Each of the four feet under a 560 kg machine has an upright at its inboard end, 240 a year, between a base plate 80 mm wide, whose top is 16 mm above the floor, and the frame, whose underside is at 62 mm. There it meets a side rail 25 mm wide, flush with the foot's outer edge, and beside it the steel floor plate. A sloping brace 6 mm thick and 80 mm wide pushes on its inboard face 26 to 33 mm above the floor. The machine is anchored against earthquakes: allow for one foot taking the whole weight, 5.5 kN, up or down. The anchor's washer needs its room from 82 mm outboard of that face.

The upright has to carry force between two parallel faces and to take the brace's push on its side, and a plain piece of bar does both. I saw 80 x 8 mm flat bar of S235 to 46 mm, the distance from base plate to frame; it needs no hole and no machining, and is welded in and coated with the frame.

The 80 mm run across the machine. That way the top edge bears on 25 mm of rail and on 55 mm of floor plate, and the load enters both. It also matches base plate and brace, so each weld runs over the full width.

The whole weight on one upright gives 5500 / (80 x 8) = 8.6 MPa, against a yield of 235, so direct stress does not decide the thickness. Bending by the brace does. The brace slopes at 23 degrees to the floor; if it alone took the 5.5 kN, it would push sideways with 5500 / tan 23° = 13 kN, some 14 mm above the base plate and 32 mm below the frame. With both ends taken as hinged, that gives 13 000 x 14 x 32 / 46 = 127 000 N mm, and 127 000 / (80 x 8² / 6) = 149 MPa. With the direct stress it makes 158 MPa, still under the yield, so 8 mm holds. The anchor keeps more than 70 mm of free space beside it.

The model, in OpenSCAD:

```openscad
// Foot cheek.

$fn = 96;

FRAME_Z0 = 62;

FOOT_DEPTH = 80;
SOLE_T = 16;
CHEEK_T = 8;

translate([0, -FOOT_DEPTH / 2, SOLE_T])
    cube([CHEEK_T, FOOT_DEPTH, FRAME_Z0 - SOLE_T]);
```
